A die spring holds the swaying bridge of a balancing machine against its force sensor, and this part supports the spring's outer end and stops the bridge if a blow lifts it off the sensor. The spring is 48.5 mm outside and 25.5 mm inside, is squeezed from 64 to 52 mm at 709 N/mm, and bears on the flat face of the bridge's lug, which has a hole 11 mm across and 6 mm deep on the spring's axis; from a fixed post 72 mm away, an M16 screw of 2 mm pitch pushes this part toward the lug, and covers stand 36 mm to each side of the axis. The bridge may move 0.4 mm before it is stopped, a blow is taken as 30 kN, and 120 pieces are needed a year.

I join the spring's plate and the overload stop in one turned piece of C45, blackened. Then one screw sets both the spring's squeeze and the stop's gap.

A 24 mm pin stands inside the spring and ends 51.6 mm above the plate, 0.4 mm short of the lug. The fitter needs no gauge for this: he runs the screw home until the pin touches, then backs it off by a fifth of a turn, 0.4 mm. A blow of 30 kN lands on the ring between the pin's edge and the lug's hole, 357 mm², with 84 N/mm².

The tip, 10 mm across and 4 mm long, enters the lug's hole and centres the spring there. It has 0.5 mm of room all round, so it doesn't rub while the machine measures.

The plate is 50 mm across and 7 mm thick. The spring's 12 x 709 = 8.5 kN bends it round the pin with about 90 N/mm². A recess behind, 16.5 mm across and 2 mm deep, keeps the screw's end in the middle.

CAD program (OpenSCAD, mm):

```openscad
// Spring seat.

$fn = 96;

CLOSE_16 = 16.5;  // hole that locates its M16 screw
SPRING_FITTED = 52;
// the preload spring's seat [diameter, height] and the pin in its coils
SPRING_SEAT = [50, 7];
SPRING_GUIDE = 24;
SEAT_DIMPLE = 2;
OVERLOAD_GAP = 0.4;  // that pin stops the bridge when a side load lifts it off the sensor: its screw is run home and backed off a fifth of a turn
SPRING_PILOT = [10, 4];

edge = 0.5;  // chamfer at both ends
eps = 0.01;

stop = SPRING_SEAT[1] + SPRING_FITTED - OVERLOAD_GAP;
top = stop + SPRING_PILOT[1];

// A stepped shaft along Z with chamfered ends
module turned() {
    rotate_extrude()
        polygon([
            [0, 0],
            [SPRING_SEAT[0] / 2 - edge, 0],
            [SPRING_SEAT[0] / 2, edge],
            [SPRING_SEAT[0] / 2, SPRING_SEAT[1]],
            [SPRING_GUIDE / 2, SPRING_SEAT[1]],
            [SPRING_GUIDE / 2, stop],
            [SPRING_PILOT[0] / 2, stop],
            [SPRING_PILOT[0] / 2, top - edge],
            [SPRING_PILOT[0] / 2 - edge, top],
            [0, top]
        ]);
}

difference() {
    turned();
    translate([0, 0, -eps])
        cylinder(d = CLOSE_16, h = SEAT_DIMPLE + eps);
}
```
